The stem carries torque from an actuator to the driver of a ball valve: 520 Nm in normal work, 1,070 if the ball jams. Pressure also pushes it outward with 4.8 kN. All positions are from the pipe's axis.

- Driver: a 30 mm hexagonal socket from 53 to 85 mm, with an 8 mm cross pin at 76, square through two of the flats. The pin holds the stem in and should carry no torque.
- Bush and packing for a 35 mm shaft, from 91 to 136 mm.
- Two retaining plates, 9.53 thick with a 32 mm bore, from 159 to 168.5 mm. They are a second restraint, and move up to 4 mm inward as the packing wears.
- Actuator hub: 35 mm bore, from 258.5 mm outward. Key 9.52 square and 56 long, centred at 279; 39.1 over shaft and key. The keyway is in line with the cross pin. The tip is at 309.

Wet with liquor; 600 a year.

The hexagon is the weakest section. A jam puts 1,070 Nm / 5,075 mm³ = 210 MPa of shear on it, and about 260 if all of it reaches the pin's hole. Annealed 316 yields at well under that, so I use strain-hardened 316 bar of 515 MPa yield, turned and milled.

The shaft is 34.96 mm in diameter and runs from 56 to 309 mm. Its inner 29 mm is milled to a hexagon of 29.97, which leaves only 0.03 of play in the socket. The pin's hole is 8.03, a slip fit.

A groove 31 mm in diameter takes the retaining plates. It runs from 155 to 170 mm, so the plates have their 4 mm to move inward and 1.5 to spare outside. A jam gives 183 MPa there, less than at the hexagon.

The keyseat is 5.4 mm deep with round ends, made with an end mill, and stops 2 mm short of the tip. The tip has a centre hole for turning.

CAD program (CadQuery, mm):

```python
"""Stem. z is 0 at the pipe's axis and negative toward the actuator, so the brief's positions have a minus sign here."""

from math import sqrt
import cadquery as cq

STEM_D, STEM_TIP, STEM_HEX, STEM_FOOT = 35, 309, 30, 56
KEY_W, KEY_L, KEY_OVER, KEY_AT = 9.52, 56, 39.1, 279
CENTRE_HOLE = (2.6, 4.5)  # radius and depth
KEY_SEAT = KEY_OVER - STEM_D / 2 - KEY_W
DRIVER_TOP = 85
DRIVER_PIN = 76
HEX_PLAY = 0.03
PIN_FIT = (8.03, 8.4)  # the pin slips into the stem and is clear in the driver, so it takes no torque
BOX_FLOOR = 102
RING_T = 4
PACKING_T = 6
PACKINGS = 5
GLAND_FOOT = BOX_FLOOR + RING_T + PACKINGS * PACKING_T
GLAND_NOSE = 13
GLAND_T = 10
PLATE_T = 9.53
STEM_GROOVE = 31
GLAND_TOP = GLAND_FOOT + GLAND_NOSE + GLAND_T
RETAINING_GROOVE = (4 - GLAND_TOP, -1.5 - PLATE_T - GLAND_TOP)  # room to take up the packing

r = (STEM_D - 0.04) / 2
stem = (
    cq.Workplane("XY", origin=(0, 0, -STEM_TIP))
    .circle(r)
    .extrude(STEM_TIP - STEM_FOOT)
    .faces(">Z").edges().chamfer(1)
    .faces("<Z").edges().chamfer(1.5)
)

centre_hole = (
    cq.Workplane("XZ", origin=(0, 0, -STEM_TIP))
    .polyline([(0, 0), (CENTRE_HOLE[0], 0), (0, CENTRE_HOLE[1])])
    .close()
    .revolve(360, (0, 0, 0), (0, 1, 0))
)

groove = (
    cq.Workplane("XY", origin=(0, 0, RETAINING_GROOVE[0]))
    .circle(STEM_D / 2)
    .circle(STEM_GROOVE / 2)
    .extrude(RETAINING_GROOVE[1] - RETAINING_GROOVE[0])
)

# With its flats toward x.
hexagon = (
    cq.Workplane("XY", origin=(0, 0, -STEM_FOOT))
    .transformed(rotate=(0, 0, 30))
    .circle(STEM_D)
    .polygon(6, 2 * (STEM_HEX - HEX_PLAY) / sqrt(3))
    .extrude(STEM_FOOT - DRIVER_TOP)
)

key_seat = (
    cq.Workplane("YZ", origin=(KEY_SEAT, 0, -KEY_AT))
    .slot2D(KEY_L + 0.2, KEY_W, 90)
    .extrude(KEY_W)
)

pin_hole = (
    cq.Workplane("YZ", origin=(0, 0, -DRIVER_PIN))
    .circle(PIN_FIT[0] / 2)
    .extrude(STEM_D / 2 + 1, both=True)
)

result = stem.cut(centre_hole).cut(groove).cut(hexagon).cut(key_seat).cut(pin_hole)
```
